Needed at 60,000 a year, this propeller lifts one corner of a small ducted quadcopter and turns anticlockwise seen from above. Taking the top face of the motor's 10.5 mm cap as datum, a plain steel shaft of 1.0 mm diameter stands 5.0 mm up from it, and the surrounding duct is 41.6 mm across at its narrowest, widening to 43.8 mm at its rim, 4.2 mm above the datum. At full power it must give 0.6 N upward at 43,000 rpm and take 3.84 mN·m from the shaft, in damp air and near a warm motor, survive touching walls, come off by hand for repair, and be easy to tell from the opposite-handed propeller used beside it.

Tip speed is 4,503 rad/s x 20 mm = 90 m/s, which pulls the blade roots with under 5 MPa. Strength is easy; thin blades and impact decide the material. PA6 is tough and flows well into a thin section.

Four blades on a 40 mm circle leave at least 0.8 mm to the duct. Measured square to their faces, they thin from about 0.9 mm at the hub to 0.7 mm at the tip, with upright edges of 0.3 mm. No blade overlaps the next in plan, so a two-part mould can split along their edges, and the hub's draft turns round under each blade.

The hub is cored out to a skin of 0.8 mm at its foot under the blades, and up to 1.3 mm at the top of the dome, round a 2.8 mm boss. Its 1.1 mm bore has three flats, 0.91 mm across, that crush onto the shaft. They must hold 3.84/0.5 = 7.7 N at its surface. Nylon swells and softens with water, so parts are conditioned before fitting. Two raised arrows on the dome show the direction.

The part in FreeCAD (millimetres):

```python
"""Propeller CCW."""

import math
import FreeCAD as App
import Part
from FreeCAD import Vector

PROP_D = 40
BLADES = 4
HUB_D, HUB_SHOULDER, HUB_H, HUB_TOP_D, HUB_WALL = 8.8, 6.7, 9.1, 3.4, 0.9
HUB_BOSS_D, PROP_BORE, PROP_BORE_H = 2.8, 1.1, 5.6
PROP_GRIP, PROP_GRIP_FROM = 0.91, 1     # three crush flats in the bore grip the 1 mm shaft; pressed on once the nylon is conditioned, with the motor backed
ARROW_R, ARROW_W, ARROW_H, ARROW_ARC = 2.8, 0.5, 0.2, 60        # two raised arrows on the dome tell the two kinds apart
BLADE = [(2, -1.9, 0.5, 3.0, 5.2, 0.55, 1.1), (4.2, -1.6, 0.55, 4.6, 5.3, 0.7, 1.0), (7.3, -1.2, 0.7, 6.2, 5.2, 0.8, 0.9), (11.2, -0.7, 1.0, 6.7, 4.6, 0.7, 0.8),
         (15.3, -0.3, 1.4, 6.2, 3.9, 0.5, 0.75), (18.2, -0.1, 1.75, 5.2, 3.4, 0.3, 0.7), (20.2, 0, 2.0, 3.6, 3.0, 0.15, 0.7)]
BLADE_SHUT_OFF = 5                      # along the chord; that leaves over 3 degrees square to the swept edges
BLADE_EDGE, BLADE_POINTS = 0.3, 12

ORIGIN, UP = Vector(0, 0, 0), Vector(0, 0, 1)


def polygon(points):
    """A face through the points."""
    return Part.Face(Part.makePolygon([*points, points[0]]))


def turned(shape, angle):
    """A copy of the shape, turned about the shaft."""
    return shape.rotated(ORIGIN, UP, angle)


def line(a, b):
    return Part.LineSegment(a, b).toShape()


def spline(points):
    curve = Part.BSplineCurve()
    curve.interpolate(points)
    return curve.toShape()


def camber_line(row, along, lift=0.0):
    """A point of a blade's section: along runs from the trailing to the leading edge, lift from the lower (-1) to the upper face (1)."""
    x, y0, z0, y1, z1, camber, thick = row
    bow = 4 * along * (1 - along)
    full = (1 - (1 - along) ** 14) * math.sqrt(max(1 - along ** 16, 0))     # a tapered tail and a round nose
    return Vector(x, y0 + (y1 - y0) * along, z0 + (z1 - z0) * along + camber * bow + lift * (BLADE_EDGE + (thick - BLADE_EDGE) * full) / 2)


def blade():
    stations = [(1 - math.cos(math.pi * k / BLADE_POINTS)) / 2 for k in range(BLADE_POINTS + 1)]
    sections = []
    for row in BLADE:
        upper, lower = ([camber_line(row, along, lift) for along in stations] for lift in (1, -1))
        sections.append(Part.Wire([spline(upper), line(upper[-1], lower[-1]), spline(lower), line(lower[0], upper[0])]))
    loft = Part.makeLoft(sections, True, False, False, 8)
    # the cylinder's seam faces away from the blade
    return loft.common(turned(Part.makeCylinder(PROP_D / 2, HUB_H), 180))


def under_blade():
    """All that lies under a blade's camber line, widening downward: the hub's draft turns round there."""
    lean = math.tan(math.radians(BLADE_SHUT_OFF))
    sections = []
    for row in BLADE:
        past = 0.2 / (row[3] - row[1])
        top = [camber_line(row, -past + (1 + 2 * past) * k / 6) for k in range(7)]
        tail, nose = top[0], top[-1]
        low_tail = Vector(row[0], tail.y - lean * (tail.z + 1), -1)
        low_nose = Vector(row[0], nose.y + lean * (nose.z + 1), -1)
        sections.append(Part.Wire([spline(top), line(nose, low_nose), line(low_nose, low_tail), line(low_tail, tail)]))
    return Part.makeLoft(sections, True, False, False, 8)


def hub_hollow():
    """The cored-out ring in the hub, and the bore for the shaft."""
    inner, boss, bore, roof = HUB_D / 2 - HUB_WALL, HUB_BOSS_D / 2, PROP_BORE / 2, HUB_H - HUB_WALL - 0.2
    ring = [(boss - 0.05, 0), (inner, 0), (inner - 0.1, HUB_SHOULDER - 0.3), (boss + 0.6, roof - 0.2), (boss + 0.1, roof - 0.2)]
    mouth = [(0, 0), (bore + 0.25, 0), (bore + 0.02, 0.3), (bore + 0.01, PROP_GRIP_FROM - 0.2), (PROP_GRIP / 2 - 0.03, PROP_GRIP_FROM + 0.1), (0, PROP_GRIP_FROM + 0.1)]
    ring, mouth = (polygon([Vector(r, 0, z) for r, z in points]).revolve(ORIGIN, UP, 360) for points in (ring, mouth))
    # a triangle's corners lie twice as far out as its flats
    corners = [Vector(PROP_GRIP * math.cos(math.radians(a)), PROP_GRIP * math.sin(math.radians(a)), 0) for a in (0, 120, 240)]
    grip = polygon(corners).extrude(Vector(0, 0, PROP_BORE_H))
    shaft = turned(Part.makeCylinder(PROP_BORE / 2, PROP_BORE_H), 180).common(grip)
    return ring.multiFuse([mouth, shaft])


def hub_arrows(hub):
    """Two curved arrows that stand a little proud of the dome."""
    def at(radius, angle):
        a = math.radians(angle)
        return Vector(radius * math.cos(a), radius * math.sin(a), HUB_SHOULDER)

    inner, outer = ARROW_R - ARROW_W / 2, ARROW_R + ARROW_W / 2
    end = math.radians(-ARROW_ARC)
    tip = at(ARROW_R, -ARROW_ARC) + Vector(math.sin(end), -math.cos(end), 0) * (ARROW_W / 2)
    shank = Part.Face(Part.Wire([
        Part.Arc(at(outer, 0), at(outer, -ARROW_ARC / 2), at(outer, -ARROW_ARC)).toShape(),
        Part.Arc(at(outer, -ARROW_ARC), tip, at(inner, -ARROW_ARC)).toShape(),
        Part.Arc(at(inner, -ARROW_ARC), at(inner, -ARROW_ARC / 2), at(inner, 0)).toShape(),
        line(at(inner, 0), at(outer, 0)),
    ]))
    head = polygon([Vector(x, y, HUB_SHOULDER) for x, y in
                    [(ARROW_R - 1.2 * ARROW_W, -0.1), (ARROW_R + 1.2 * ARROW_W, -0.1), (ARROW_R - 0.2, 2.4 * ARROW_W)]])
    height = Vector(0, 0, HUB_H - HUB_SHOULDER + ARROW_H)
    arrow = shank.extrude(height).fuse(head.extrude(height)).removeSplitter()
    raised = hub.translated(Vector(0, 0, ARROW_H))
    return [turned(arrow, angle).common(raised) for angle in (0, 180)]


def propeller_solid():
    """Hub and blades of the anticlockwise propeller, not yet cored out."""
    # the core runs on below the hub, past the foot of the skin
    below = 2
    core = Part.makeCone(HUB_D / 2 - 0.1 - 0.1 * below / HUB_SHOULDER, HUB_D / 2, HUB_SHOULDER + below, Vector(0, 0, -below))
    skin = under_blade().cut(turned(core, 180))

    # drawn on the YZ plane, so that the dome's seam runs between the arrows
    top, axis_top, shoulder = Vector(0, HUB_TOP_D / 2, HUB_H), Vector(0, 0, HUB_H), Vector(0, HUB_D / 2, HUB_SHOULDER)
    foot = Vector(0, HUB_D / 2 + 0.07, 0)
    chord = shoulder - top
    sagitta = 4.6 - math.sqrt(4.6 ** 2 - (chord.Length / 2) ** 2)
    crown = (top + shoulder) * 0.5 + Vector(0, -chord.z, chord.y) * (sagitta / chord.Length)
    profile = Part.Wire([
        line(top, axis_top),
        line(axis_top, ORIGIN),
        line(ORIGIN, foot),
        line(foot, shoulder),
        Part.Arc(shoulder, crown, top).toShape(),
    ])
    hub = Part.Face(profile).revolve(ORIGIN, UP, 360)

    prop = hub.multiFuse(hub_arrows(hub))
    angles = [360 / BLADES * k for k in range(BLADES)]
    for angle in angles:
        prop = prop.cut(turned(skin, angle))
    one = blade()
    return prop.multiFuse([turned(one, angle) for angle in angles]).removeSplitter()


result = propeller_solid().cut(hub_hollow())
Part.show(result)
```
